In the pivot of a pair of shears, a steel blade turns against a stack of two disc springs that press with 200 N. This piece sits between them and must turn with the bolt, so that the blade's drag can't reach the springs or loosen the nut beyond. The bolt's journal is 5.95 mm in diameter with two flats 4.5 mm apart, and it keeps its full size for 2.2 mm past the blade's face. The discs need 1.35 mm of that length to stay centred. The first disc bears on its outer edge, 12.5 mm across. The blade has a 6 mm pivot hole and a 3 mm hole centred 8.5 mm from the axis, which should stay uncovered. The joint is oiled; 200,000 a year are wanted.

Phosphor bronze runs well on hardened steel with a film of oil and doesn't rust. Over a ring of roughly 100 mm², 200 N is only about 2 MPa.

The hole is a 6.05 mm circle with two flats 4.6 mm apart. That leaves 0.1 mm on the bolt, enough to slip on, and the flats carry the drag into the bolt.

An outside diameter of 13 mm supports the disc's 12.5 mm edge all round and ends 0.5 mm short of the blade's small hole. The journal leaves 2.2 - 1.35 = 0.85 mm for the washer, so it is 0.8 mm thick. Being flat and of one thickness, it is pierced and blanked from strip in one stroke, then tumbled to take off the burrs.

CAD program (CadQuery, mm):

```python
"""Thrust washer."""

import cadquery as cq

PIVOT_D = 6
JOURNAL_D = PIVOT_D - 0.05
FLATS = 4.5
WASHER_T, WASHER_PLAY = 0.8, 0.1  # the finger blade runs on it
NUT_D = 13

bore = (
    cq.Workplane("XY")
    .circle((JOURNAL_D + WASHER_PLAY) / 2)
    .extrude(WASHER_T)
    .intersect(
        cq.Workplane("XY").rect(FLATS + WASHER_PLAY, NUT_D).extrude(WASHER_T)
    )
)

result = cq.Workplane("XY").circle(NUT_D / 2).extrude(WASHER_T).cut(bore)
```
